This part hangs the steered drive wheel in a driverless forklift. Datum: the steering axis, at the plate's underside; y forward.

It rests on two 25 mm wide cheeks at x = ±202.5, with M12 threads at y = -145, -45, 55 and 155 and a 10 mm dowel at y = 0. Below hangs a slewing bearing, 270 mm outside, with eight M10 threads on 240 mm and a grease port at (0, -120). A 200 mm flange turns inside it and passes up through the plate. The steering servo stands on top, 171 mm from the axis at 135°, with a 60 mm spigot and four M6 screws at 49.5 mm radius. Its pinion meshes with a ring gear below, whose teeth lie at 140 to 147 mm radius.

A gear guard needs M6 at (±168, ±155). The hood needs M8 at x = ±150, 12 mm up, in a face at y = -182. Ballast begins at x = ±230 and y = 228. Wheel load is 14.4 kN, with 4 kN thrust 358 mm below. 300 a year.

The gear mesh depends on one distance, 171 mm between bearing and servo. So both seats are in one plate and are milled in one set-up: a recess 270 mm across and 4 mm deep underneath, and a 60 mm bore.

I cut the blank by laser from 25 mm S355, 440 × 392 mm, which clears the ballast by 10 mm at each side. For strength, each cheek takes 7.2 kN of wheel load plus 4 kN × 358 / 405 = 3.5 kN from the thrust. At 82.5 mm to the bearing's screws that is 0.88 kN m. Beside the servo's bore and two of its screws about 320 mm of width is left, 21 mm thick in the recess, so the stress is about 38 MPa.

The 210 mm centre hole leaves 5 mm round the turning flange. A 20 mm hole over the gear teeth and a nipple over the bearing's port let both be greased from above. The stern edge is thick enough to be tapped M8 for the hood.

CAD program (build123d, mm):

```python
"""Drive plate."""

import math
from build123d import *

SIDES = (-1, 1)
PITCH = {3: 0.5, 4: 0.7, 5: 0.8, 6: 1, 8: 1.25, 10: 1.5, 12: 1.75, 16: 2, 20: 2.5}  # ISO 261
CLEAR = {3: 3.4, 4: 4.5, 5: 5.5, 6: 6.6, 8: 9, 10: 11, 12: 13.5, 16: 17.5, 20: 22}  # ISO 273
NIPPLE = 6
HOOD_T = 3.8
HOOD_SCREWS = [(-150, 370), (150, 370)]
HOOD_SEAT_Y = -1226
STEER_Y = -1040
WELL_X = 190
WELL_T = 25
WELL_Y = -850
WELL_Z = 358
WELL_FRONT_T = 20
WELL_SCREW_YS, DRIVE_PLATE_T, DRIVE_DOWEL = (-1185, -1085, -985, -885), 25, (10, 40)
MODULE = 3
RING_TEETH = 96
PINION_TEETH = 18
PINION_ANGLE = 135
PAN_SCREWS = (336, 310)
SLEW_RACE = 204
SLEW_D = 270
OUTER_PCD = 240
SLEW_SEAT, SLEW_NIPPLE, GREASE_WAY, GREASE_WAY_D = 4, (0, -OUTER_PCD / 2), (-150, 25), 20
SERVO_NOSE = 60
SERVO_SCREW = 70


def polar(radius, angle):
    return radius * math.cos(math.radians(angle)), radius * math.sin(math.radians(angle))


def ring(pcd, count, start=0):
    return [polar(pcd / 2, start + 360 * k / count) for k in range(count)]


def grid(w, h, u=0, v=0):
    """The corners of a rectangle about (u, v); two places if one side is 0."""
    return sorted({(u + a * w / 2, v + b * h / 2) for a in SIDES for b in SIDES})


def plan(z=0):
    return Plane.XY.offset(z)


def rear(y=0):
    """Sketched in x and z, facing the stern."""
    return Plane.XZ.offset(-y)


def both(half):
    """A whole outline from its right half."""
    return [*half, *((-u, *rest) for u, *rest in reversed(half))]


def outline(plane, corners, inset=0):
    """A sketch through corners (u, v) or (u, v, radius)."""
    with BuildSketch() as sketch:
        with BuildLine():
            Polyline(*[c[:2] for c in corners], close=True)
        make_face()
        for u, v, radius in (c for c in corners if len(c) > 2):
            fillet(sketch.vertices().sort_by_distance((u, v, 0))[0], radius)
        if inset:
            offset(amount=-inset, kind=Kind.INTERSECTION)
    face = sketch.face()
    return plane * (face if face.normal_at().Z > 0 else -face)


def discs(plane, d, spots=((0, 0),)):
    with BuildSketch() as sketch:
        with Locations(*spots):
            Circle(d / 2)
    return [plane * face for face in sketch.faces()]


def drill(plane, spots, d, depth=None):
    with Locations(*on(plane, spots)):
        Hole(d / 2, depth)


def tap(plane, spots, d, depth):
    """Blind threads, drilled three pitches deeper."""
    drill(plane, spots, d, depth)
    drill(plane, spots, round(d - PITCH[d], 1), depth + 3 * PITCH[d])


def on(plane, spots=((0, 0),), flip=False):
    return [plane.location * Pos(u, v) * Rot(180 * flip, 0, 0) for u, v in spots]


PINION_XY = polar(MODULE * (RING_TEETH + PINION_TEETH) / 2, PINION_ANGLE)
SERVO_SCREWS = [(PINION_XY[0] + u, PINION_XY[1] + v) for u, v in ring(SERVO_SCREW * math.sqrt(2), 4)]

with BuildPart() as plate:
    extrude(outline(plan(), both([(WELL_X + WELL_T + 5, HOOD_SEAT_Y + HOOD_T - STEER_Y, 12), (WELL_X + WELL_T + 5, WELL_Y + WELL_FRONT_T - STEER_Y, 12)])), DRIVE_PLATE_T)
    Hole(SLEW_RACE / 2 + 3)
    extrude(discs(plan(), SLEW_D), SLEW_SEAT, mode=Mode.SUBTRACT)  # centres the slewing bearing, and so sets the gears' mesh
    drill(plan(), [SLEW_NIPPLE], NIPPLE)
    drill(plan(), [GREASE_WAY], GREASE_WAY_D)  # over the ring gear's teeth
    drill(plan(), [PINION_XY], SERVO_NOSE)
    drill(plan(), ring(OUTER_PCD, 8, 22.5), CLEAR[10])
    drill(plan(), SERVO_SCREWS + grid(*PAN_SCREWS), 6)
    drill(plan(), grid(2 * WELL_X + WELL_T, 0), DRIVE_DOWEL[0])
    drill(plan(), both([(WELL_X + WELL_T / 2, y - STEER_Y) for y in WELL_SCREW_YS]), CLEAR[12])
    tap(rear(HOOD_SEAT_Y + HOOD_T - STEER_Y), [(x, z - WELL_Z) for x, z in HOOD_SCREWS], 8, 20)

result = plate.part
```
